We need a cover plate for the crown of a robot joint's plastic cap, 2,000 a year. It hides four screws and keeps splashes out of their wells, and a fitter must be able to lift it off and put it back.

It lies in a recess shaped as a rounded square (|x|^2.9 + |y|^2.9 = constant). The recess is 93 mm across at its flat floor, opens to 93.5 mm at the top, and is 5.5 mm deep. The wells are 6.3 mm wide, on the diagonals, 34 mm from the centre; the screw heads stay below the floor. The plate's rim should finish level with the crown, and its middle should be dished 4 mm. It sees wiping, the odd push of a hand, and 0 to 40 °C indoors.

The plate is a shallow tray, injection moulded in ABS. Its underside is flat over 77 mm. On the diagonal that flat reaches 42.9 mm from the centre, while the wells end at 37.2 mm, so a ring of peelable tape can seal all four and still let go for service.

From the flat the underside flares to 92.4 mm, 3.8 mm up. A 1.5 mm high rim then rises to the crown's level. The rim leans in by 0.05 mm, which lets it leave the mould, and its widest line is a natural place for the mould to part.

The floor is 1.3 mm thick and the sloping sides thicken gently from 1.4 to 1.8 mm, so the plate cools without sink marks. About 0.5 mm of air round the rim takes up moulding spread and gives a blade a way in.

The plate is 5.3 mm high, which leaves room under it for a tape 0.2 mm thick. If it were as high as the recess is deep, the tape would lift its rim above the crown by those 0.2 mm. They are taken off the flat of the underside, not out of the dish, which stays 4 mm deep.

The part in build123d (millimetres):

```python
"""Large crown plate, at its height in the joint: the recess's floor is at z = 185, the crown at z = 190.5."""

import math
from dataclasses import dataclass
from build123d import *

GAP = 1  # between the two links at a turning seam
SEAM_FIT = 0.05  # off the radius of a seam's spigot, which the screws' cones centre
DRAW = 0.1  # a seam screw's thread lies this much nearer the collar's end than its countersink, so it draws the spigot home
PLATE = 1.5  # wall of a crown plate; at its floor the tape is part of this
TAPE = 0.2  # under the plate's floor
BOARD = 1.6
SEAL_WIDTH = 4
SEAL_RIB = 1
PILOT = 2
LIP = 1
COVER_GAP = 0.1
SINK = 1.5  # depth of the pilots that centre the brake on the rear flange and the encoder reader on the brake
RING = 4
READER = 11
READER_WALL = 1.5
READ_GAP = 0.5
TUBE_STOP = 1.5
HEAT_PLATE, HEAT_GAP = 3.04, 3  # under the large and medium boards
CONE_HEAD, CONE_EDGE = {2.5: 4.7, 3: 5.6, 4: 7.5, 5: 9.2}, 0.2  # DIN 965


@dataclass(frozen=True)
class Seam:
    """A collar with a socket, the spigot that goes into it, and the band over their countersunk radial screws."""

    name: str
    r: float
    band: float
    seat: float  # radius under the band
    bore: float  # socket radius
    depth: float
    floor: float  # thickness of the socket's floor
    ring: float  # inner radius of the spigot
    screw: tuple  # thread, length, count
    dowel: tuple  # diameter, length
    cord: float  # of the O-ring that the spigot's chamfer presses into the socket's corner

    crush = property(lambda s: 1.4 * s.cord - SEAM_FIT)
    seal_bore = property(lambda s: s.bore - s.cord)
    screw_z = property(lambda s: DRAW - s.band / 2)
    head_r = property(lambda s: s.seat - 0.05)
    countersink = property(lambda s: CONE_HEAD[s.screw[0]] + 2 * (s.seat - s.head_r + CONE_EDGE) + DRAW)
    dowel_r = property(lambda s: (s.bore + s.ring) / 2 - 0.3)
    dowel_in = property(lambda s: s.dowel[1] - s.floor + 1)
    angles = property(lambda s: [(k + 0.5) * 360 / s.screw[2] for k in range(s.screw[2])])


LARGE_SEAM = Seam("Large", 75.5, 11, 74.8, 65, 12, 6, 55, (5, 20, 16), (5, 12), 1.5)


@dataclass(frozen=True)
class Tee:
    """The outside of a T housing. z runs from its output end to its crown, x out through its neck."""

    mouth: Seam
    collar: Seam  # at the end of the neck
    neck_z: float
    neck_x: float
    top: float
    belly: float  # largest radius of the barrel
    crown: float  # radius at the crown's edge
    rise: float  # of the crown above its edge
    blend: tuple  # where the neck runs out on the barrel, along z
    plate: float  # half width of the rounded square in the crown
    dish: float  # depth of the dish in the crown plate; the recess under it is deeper by PLATE
    wall: float


@dataclass(frozen=True)
class Joint(Tee):
    """One size of joint. Sizes in pairs and triples are named in the comments of the large one."""

    name: str
    slant: float
    cut: float  # height of the slanted rim on the axis
    cap_wall: float
    size: int
    rating: tuple
    cord: float
    groove: tuple
    gear_r: float
    gear_end: float
    cross: tuple
    cup: tuple
    spline: float
    wave: tuple
    gear_screw: tuple
    cup_screw: tuple
    output_screw: tuple
    wave_screw: tuple
    tube: tuple
    flange: tuple
    web: float
    shaft: tuple
    seal_r: float
    front: tuple
    rear: tuple
    tail: tuple
    stator: tuple
    sleeve_r: float
    post_r: float
    rear_screw: tuple
    lead: tuple
    brake: tuple
    brake_screw: tuple
    reader: tuple
    ring_rooms: tuple
    spacers: tuple
    board: tuple
    cooled: bool
    cap_screw_r: float
    plugs: tuple
    plug_x: float
    overhang: float = 0  # of the magnets past the rotor's hub, round the rear bearing's seat

    # Stations along z, from the output end inward.
    output_end = property(lambda j: -GAP - j.mouth.depth)
    output_face = property(lambda j: -j.cross[2])
    cup_start = property(lambda j: j.output_face + j.cross[1])
    seal_end = property(lambda j: 0.5 + j.cross[3])
    cup_end = property(lambda j: j.gear_end - 0.8)
    wave_start = property(lambda j: j.cup_end - j.wave[1])
    shaft_start = property(lambda j: j.wave_start + j.wave[2])
    shoulder = property(lambda j: j.gear_end + j.flange[0])
    web_end = property(lambda j: j.shoulder + j.web)
    front_start = property(lambda j: j.gear_end + SEAL_WIDTH + SEAL_RIB)
    front_end = property(lambda j: j.front_start + j.front[3])
    hub_end = property(lambda j: j.front_end + LIP)
    cover_start = property(lambda j: j.gear_end + COVER_GAP)
    cover_pilot = property(lambda j: j.seal_r + 2)
    cover_screw_r = property(lambda j: j.cover_pilot + 3)
    cover_r = property(lambda j: j.cover_screw_r + 3.5)
    stack_start = property(lambda j: max(j.hub_end + 0.5, j.shoulder + j.stator[3] + 2))
    stack_end = property(lambda j: j.stack_start + j.stator[2])
    winding_end = property(lambda j: j.stack_end + j.stator[4])
    sleeve_end = property(lambda j: j.winding_end + 1 + PILOT)
    sleeve_bore = property(lambda j: j.stator[0] - 1.5)
    pilot_bore = property(lambda j: min(j.sleeve_bore, j.post_r - 2.5))  # the rear flange's pilot lies inside the standoffs' threads
    rear_hub = property(lambda j: j.rear[2] + 3)
    rear_start = property(lambda j: j.stack_end - j.overhang + 2)
    rear_end = property(lambda j: j.rear_start + j.rear[3])
    flange_end = property(lambda j: j.sleeve_end + j.flange[1])
    brake_start = property(lambda j: j.flange_end - SINK)
    brake_end = property(lambda j: j.brake_start + j.brake[1])
    ring_starts = property(lambda j: [j.brake_end + READER - READER_WALL - k * (RING + READ_GAP) for k in (2, 1)])
    shaft_end = property(lambda j: j.ring_starts[0] + RING)
    tail_start = property(lambda j: j.ring_starts[1] + RING + 1.3)
    tube_start = property(lambda j: j.output_end + TUBE_STOP)
    tube_end = property(lambda j: j.tail_start + j.tail[3])
    heat_z = property(lambda j: j.flange_end + j.spacers[0])
    board_z = property(lambda j: j.heat_z + j.cooled * (HEAT_PLATE + HEAT_GAP))
    bracket_z = property(lambda j: j.board_z + BOARD + j.spacers[1])
    gear_head_z = property(lambda j: j.shoulder + round(1.8 * j.gear_screw[0]) - j.gear_screw[1])
    brake_head_z = property(lambda j: j.sleeve_end - 1 + j.brake_screw[1])
    shaft_bore = property(lambda j: j.tube[0] + 0.5)
    tail_r = property(lambda j: j.rear[1] - 0.2)
    rotor_seat = property(lambda j: j.front[1] - 0.5)
    groove_z = property(lambda j: j.gear_head_z + 5)
    tube_bore = property(lambda j: j.tube[0] - j.tube[1])
    drop_r = property(lambda j: j.board[1] + 2.5)  # where leads pass the board's edge
    neck_drop = property(lambda j: j.drop_r + 1)  # and the harness
    neck_tie_r = property(lambda j: max(j.neck_drop, j.flange[2] + 3))  # where it passes the rear flange
    phase_r = property(lambda j: j.drop_r + 2.5)


LARGE = Joint(
    LARGE_SEAM, LARGE_SEAM, neck_z=83.5, neck_x=103, top=190.5, belly=79, crown=69, rise=4, blend=(1.5, 173), plate=46.5, dish=4, wall=5,
    name="Large", slant=26, cut=141.5,
    cap_wall=2.5,
    size=32, rating=(281, 433, 150),  # gear size; rated and peak N m, degrees a second
    cord=2.5, groove=(66, 3.2),  # the still O-ring round the output bearing; radius and width of its groove
    gear_r=68, gear_end=55,
    cross=(48, 15, 2, 4),  # crossed roller bearing: radius and width of its inner ring, how far that stands out, width of its lip seal
    cup=(41, 30, 9, 17),  # flexspline, 41 long: radius; radius, thickness and bore of its boss
    spline=16,  # width of the circular spline
    wave=(31, 12, 6),  # wave generator: cam radius, width, thickness of its web
    gear_screw=(6, 55, 12, 61.5), cup_screw=(8, 20, 10, 23.5), output_screw=(6, 16, 12, 37), wave_screw=(4, 10, 4, 24),  # thread, length, count, radius
    tube=(10, 1),  # cable tube: radius, wall
    flange=(6, 6, 58),  # thickness of front and rear flange, radius of the rear one
    web=13,
    shaft=(11.5, 28, 21, 1.5),  # radii of the wave generator's bore, flange and seal seat; depth of the flats
    seal_r=26,
    front=("6808", 20, 26, 7), rear=("6807", 17.5, 23.5, 7), tail=("6704", 10, 13.5, 4),  # ball bearings: type, radii, width
    stator=(50, 32, 30, 8, 8),  # outer and inner radius, stack, end windings in front and behind
    sleeve_r=57.5, post_r=53.7, rear_screw=(4, 14, 53.7),  # thread, length, radius
    lead=(41, 10, 2.6),  # motor leads: radius, their hole, wire
    brake=(44, 22, 32), brake_screw=(4, 25, 38),  # radius, length, radius of the disc; thread, length, radius
    reader=(31, 28), ring_rooms=(25, 19),  # encoder: outer radius, radius of its screws; radii of its rooms for the motor's ring and the output's
    spacers=(34, 15), cooled=True,  # under and over the board; it has a heat plate
    board=(62, 58, 28.5),  # radius, its flat; length of its slot, which a harness plug passes
    cap_screw_r=34, plugs=("Trunk", "Trunk", "Heavy motor"),  # at the tube, at the neck, for the motor
    plug_x=18,  # from the axis to the back of the plug at the tube
)


def polar(r, angle, z=0):
    return Vector(r * math.cos(math.radians(angle)), r * math.sin(math.radians(angle)), z)


def rounded_square(half, z):
    """The outline in the crowns: a square with bulging sides."""
    turns = [k * math.tau / 24 for k in range(24)]
    points = [polar(half / (abs(math.cos(t)) ** 2.9 + abs(math.sin(t)) ** 2.9) ** (1 / 2.9), math.degrees(t) + 90, z) for t in turns]
    return Face(Wire([Edge.make_spline(points, periodic=True, parameters=list(range(25)))]))


def square_loft(rows, mode=Mode.ADD):
    return loft([rounded_square(half, z) for half, z in rows], ruled=True, mode=mode)


def cap_floor(j):
    return j.top - j.dish - PLATE


def crown_plate_rows(j):
    """Half widths and heights of the dished plate: its underside, then its face."""
    low, edge, floor = cap_floor(j), j.plate - 0.3, j.plate - 2 * j.dish - 0.5
    return [(floor + 0.5, low + TAPE), (edge, j.top - PLATE), (edge - 0.05, j.top)], [(floor, low + PLATE), (edge - 1, j.top)]


j = LARGE

under, face = crown_plate_rows(j)
with BuildPart() as plate:
    square_loft(under)
    square_loft(face, Mode.SUBTRACT)

result = plate.part
```
